Rain and hosed water must stay out of a ground robot's battery hull (IP65), and this is the seal under its lift-off lid. Hull and lid meet with flat steel flanges that follow a plan with corners, in mm from the axle, at (176, ±190), (110, ±318), (−265, ±318), (−353, ±243) and (−428, ±75); the flanges reach from 2 mm outside that line to 20 mm inside it. Steel blocks on the outer edge, reaching 4 mm inside the line, hold the flanges 4 mm apart when latched. Two locating pins, 10 mm across, pass through ears on the flanges' inner edge at (20, ±289). The lid comes off often. 100 a year.

Welded flanges are never quite flat, so the seal must be soft enough to follow them and must not soak up water. That calls for closed-cell foam.

It is 6 mm thick. The blocks stop the lid at 4 mm, which squeezes it by a third: enough to fill the waves, while the blocks and not the foam take the lid's load.

The ring runs from 4.5 to 18 mm inside the plan line, 13.5 mm wide. It clears the blocks by 0.5 mm and stays 2 mm inside the flange's inner edge. The pins begin 24 mm inside the line, so they stand on the dry side and need no holes in the seal.

I cut it in one piece, about 595 x 627 mm, because every butt joint is a possible leak. It is glued to the hull's flange, so it stays put when the lid lifts.

The part in OpenSCAD (millimetres):

```openscad
// Bay gasket.

$fn = 96;

SHEET = 2;
TUB_Y = 243;
HULL_Y = 318;
END_Y = 190;
END_CUT = 66;
RIM_W = 20;
BAY_END = 176;
BAY_TIP = -428;
TIP_Y = 75;
BAY_PLAN = [
    [BAY_END, END_Y],
    [BAY_END - END_CUT, HULL_Y],
    [-265, HULL_Y],
    [-353, TUB_Y],
    [BAY_TIP, TIP_Y]
];
GASKET = 6;
LID_STOP = [40, 6];

// An outline from its +y half.
function mirrored(half) = concat(
    half,
    [for (i = [len(half) - 1 : -1 : 0]) [half[i][0], -half[i][1]]]
);

plan = BAY_PLAN;
outside = SHEET - LID_STOP[1] - 0.5;
inside = 2 - RIM_W;
thickness = GASKET;

module whole() {
    polygon(mirrored(plan));
}

linear_extrude(height = thickness)
    difference() {
        offset(delta = outside) whole();
        offset(delta = inside) whole();
    }
```
